The radiator cap of a generator set is reached through a small screwed hatch in the canopy's roof. The joint under the hatch must keep rain and melting snow out.
- The roof is flat there, with a 130 mm square opening whose corners have a 15 mm radius. The opening must stay clear for a hand.
- The hatch is a flat 2 mm steel plate, 190 mm square, with 15 mm corners.
- Four M8 screws on a 160 mm square, centred on the opening, pass through hatch and joint into threads under the roof.
- Sun, frost and spilt coolant reach the joint. The hatch is opened for every coolant check and has to seal again.
- 200 a year.

The screws stand between the opening and the hatch's edge, so water could also get in along their threads. A narrow ring inside the screws would leave their holes in the wet. I use a full-face seal instead: 190 mm square outside and 130 mm inside, which makes a band 30 mm wide. Each 14 mm screw hole is in a corner of the ring, with 8 mm of sponge outside it and about 20 mm toward the opening. That guards the holes only from the side: melting snow on the hatch could still creep under bare screw heads and down the threads. Each screw therefore has an M8 sealing washer with a bonded EPDM face under its head.

It is soft closed-cell EPDM sponge, which stands sun, frost and glycol coolant. The seal is cut in one piece from sheet 6 mm thick; a ring made of strips would have joints at the corners. Flat sheet needs no mould, which suits 200 a year.

The screws squeeze it from 6 to 4 mm. Solid EPDM, 3 mm thick, would need at least 0.6 MPa for a squeeze of only 17 %, which is 18 N on each mm of the band. Under such a load the 2 mm plate, with half its width behind each edge, would bow by over 10 mm in the 160 mm between two screws. So it would lie loose midway and let water in. The sponge needs only about 0.035 MPa: the plate then bows by 0.7 mm, and 1.3 mm of the squeeze is left midway. Such sponge cannot support the thin hatch plate right under the screws: it pushes back with only about 160 N a screw, and an M8 screw pulls with thousands. So each screw also has a steel sleeve as a stop, 4 mm long, 9 mm inside and 14 mm outside. It is glued into its hole in the sponge, so that it isn't lost while the hatch is off. Washer, hatch, sleeve and roof take up about 11 mm of each screw, so I ask the hatch's designer for M8 screws 20 mm long, and for a gap of 4 mm between hatch and roof. The band's corners follow those of the hatch and the opening, so no rubber sticks out or narrows the way for the hand.

CAD program (CadQuery, mm):

```python
"""Hatch seal."""

import cadquery as cq

HATCH = 190
HATCH_HOLE = 130
HATCH_SCREWS = 160
HATCH_SLEEVE = 14  # outside of the steel stop round each screw
HATCH_SEAL_T = 6  # closed-cell sponge, before the screws squeeze it to 4

opening = (
    cq.Workplane("XY")
    .box(HATCH_HOLE, HATCH_HOLE, HATCH_SEAL_T)
    .edges("|Z")
    .fillet(15)
)

result = (
    cq.Workplane("XY")
    .box(HATCH, HATCH, HATCH_SEAL_T)
    .edges("|Z")
    .fillet(15)
    .cut(opening)
    .faces(">Z")
    .workplane(origin=(0, 0, 0))
    .rarray(HATCH_SCREWS, HATCH_SCREWS, 2, 2)
    .hole(HATCH_SLEEVE)
)
```
